- Keeps mud and stones off the axle nut of a track wheel, and comes off when the nut must be reached.
- Datum: the flat recessed face of the wheel, which is at least 97 mm across.
- The nut sits in a 34 mm opening in that face. It measures 27.7 mm over its corners, and the axle's end stands 9.5 mm above the face.
- Four M4 threads in the face, 10 mm deep, on a 46 mm circle.
- A side skirt hangs 39 mm out from the face. Its folded edge crosses in front of the cap on the idler, the track's front wheel, and comes to 21.5 mm from the face there.
- It turns with the wheel, in water, grit and knocks from rubble.
- 2,400 a year.

The cap has to clear a nut and take knocks, so I turn it from 6061 bar as a thick disc with a pocket. At 2,400 a year it is still a short lathe job plus four drilled holes, and a die would not pay for such a simple shape.

The pocket is 32 mm across, 2 mm clear of the nut's corners all round. It is 10 mm deep, 0.5 mm more than the axle stands up. With a total height of 12 mm that leaves a 2 mm roof.

The outside is 62 mm. This puts the 4.5 mm screw holes in solid metal, with 4.7 mm to the pocket and 5.7 mm to the rim. The outer edge has a 1 mm chamfer. Hard anodising resists the grit.

The model, in FreeCAD:

```python
"""Wheel cap."""

from math import cos, radians, sin

import FreeCAD as App
import Part
from FreeCAD import Vector

CAP_D = 62
CAP_PCD = 46
CAP_H = 12
CAP_POCKET = (32, 10)


def polar(r, angle):
    return r * cos(radians(angle)), r * sin(radians(angle))


def bolt_circle(pcd, count, start=0):
    return [polar(pcd / 2, start + k * 360 / count) for k in range(count)]


d = CAP_D
pcd = CAP_PCD

pocket, deep = CAP_POCKET
cap = Part.makeCylinder(d / 2, CAP_H)
cap = cap.makeChamfer(0.5, [e for e in cap.Edges if e.BoundBox.ZMax < 0.1])
cap = cap.makeChamfer(1, [e for e in cap.Edges if e.BoundBox.ZMin > CAP_H - 0.1])

cuts = [Part.makeCylinder(pocket / 2, deep + 1, Vector(0, 0, -1))]
for x, y in bolt_circle(pcd, 4, 45):
    cuts.append(Part.makeCylinder(4.5 / 2, CAP_H + 2, Vector(x, y, -1)))
cap = cap.cut(cuts)

result = cap
Part.show(result)
```
